- Carries line or neutral from a C13 plug into a power supply: 8 A, up to 264 V AC.
- Plug end, to IEC 60320: 4 wide, 2 thick, 14 mm long from the inlet's floor, with a lead-in.
- Inlet: a plastic slot of 3 × 2 mm, 3.5 mm deep, entered from the plug's side.
- A wire is soldered on behind the slot.
- It must not move when the plug is pushed in or pulled out.
- The press shop cuts and bends, but cannot coin.
- Two in each unit: 400,000 a year.

Brass C260 conducts well, stamps cleanly and solders; nickel plating protects the contact. The blade is stamped from 2 mm strip, so the standard's thickness comes straight from the stock.

The tail is 3 mm wide, which leaves a 0.5 mm shoulder on each side. The shoulders rest on the inlet's floor and take the push of the plug. Against the pull, the tail is pressed flat behind the slot, from 2 to 1.4 mm. That spreads it to 4.3 mm, too wide to come back through, and makes a flat 4.5 mm long for the wire.

The tip narrows to 2.4 × 1 mm over 1.6 mm. Its taper in width is stamped, and the bevels in thickness are ground because the dies cannot coin. The tail's section is 6 mm², so 8 A is 1.3 A/mm².

The part in FreeCAD (millimetres):

```python
"""Line blade."""

import FreeCAD as App
import Part
from FreeCAD import Vector

BLADE_W = 4
BLADE_T = 2
BLADE_L = 14
TIP_L, TIP_W, TIP_T = 1.6, 2.4, 1  # the blades' lead-in
TAIL_W, TAIL_L, TAIL_GRIP, TAIL_FLAT = 3, 8, 3.5, 1.4

w, tail = BLADE_W / 2, TAIL_W / 2

half = [
    (TIP_W / 2, -BLADE_L),
    (w, TIP_L - BLADE_L),
    (w, 0),
    (tail, 0),
    (tail, TAIL_GRIP),
]
outline = half + [(-x, y) for x, y in reversed(half)]
points = [Vector(x, y, -BLADE_T / 2) for x, y in outline]
piece = Part.Face(Part.makePolygon(points + points[:1])).extrude(Vector(0, 0, BLADE_T))

points = [
    Vector(-w, -BLADE_L, TIP_T / 2),
    Vector(-w, TIP_L - BLADE_L, BLADE_T / 2),
    Vector(-w, -BLADE_L, BLADE_T / 2),
]
bevel = Part.Face(Part.makePolygon(points + points[:1])).extrude(Vector(BLADE_W, 0, 0))
piece = piece.cut(bevel).cut(bevel.mirror(Vector(0, 0, 0), Vector(0, 0, 1)))

flat_w = TAIL_W * BLADE_T / TAIL_FLAT
flat = Part.makeBox(
    flat_w, TAIL_L - TAIL_GRIP, TAIL_FLAT, Vector(-flat_w / 2, TAIL_GRIP, -TAIL_FLAT / 2)
)

result = piece.fuse(flat).removeSplitter()
Part.show(result)
```
